A recovery flag on a 12.7 mm fibreglass staff has to stand upright on top of a seafloor lander and come off for stowage. The holder is fixed along the flat inner face of a 25 mm wide stainless bar that ends 710 mm above the lander's lower edge. A sloping 12 mm rod passes underneath, with its upper side at 632 mm.

The staff has a 20 mm ferrule 95 mm above its lower end, on which it rests, and a 4.5 mm cross hole 20 mm above that end. Wind may pull with 10 N at the flag's middle, 930 mm above the ferrule. The holder is flooded and drained on every dive, and 25 are needed a year.

Wind puts 10 × 930 = 9.3 N m on the staff. Over a 95 mm long socket that is a pair of side forces of about 100 N, which a short tube takes without trouble.

So this is a plain tube of 316, 25 mm outside, 13 mm inside and 95 mm long. The bore gives the staff 0.3 mm of play, and the 6 mm wall gives the ferrule a broad rim to rest on and the weld enough metal. Standing from 640 to 735 mm, it can be welded along 70 mm of the bar and stays 8 mm clear of the rod below. Its lower end is open, so water and silt run out.

A 4.5 mm hole goes right through, 20 mm from the lower end, in line with the staff's own. One M4 screw there keeps the flag from lifting out or turning, and comes out for stowage. The tube is sawn from 25 mm round bar, drilled through at 13 mm and cross-drilled. Ready-made tube won't do as it comes: its wall may be 10% thick, or 0.6 mm a side, which leaves a bore of 11.8 mm, too small for the staff.

CAD program (CadQuery, mm):

```python
"""Flag socket. z = 0 is its lower end, 640 mm above the lander's lower edge."""

import cadquery as cq

CLEAR = {3: 3.2, 4: 4.5, 5: 5.5, 6: 6.6, 8: 9, 10: 11}
FLAG_SOCKET_D = 25
FLAG_SOCKET_L = 95
FLAG_BORE = 13
FLAG_BOLT_Z = 20

od = FLAG_SOCKET_D
bore = FLAG_BORE
length = FLAG_SOCKET_L
cross_d = CLEAR[4]

tube = cq.Workplane("XY").circle(od / 2).circle(bore / 2).extrude(length)
cross_hole = (
    cq.Workplane("YZ", origin=(0, 0, FLAG_BOLT_Z))
    .circle(cross_d / 2)
    .extrude(od, both=True)
)

result = tube.cut(cross_hole)
```
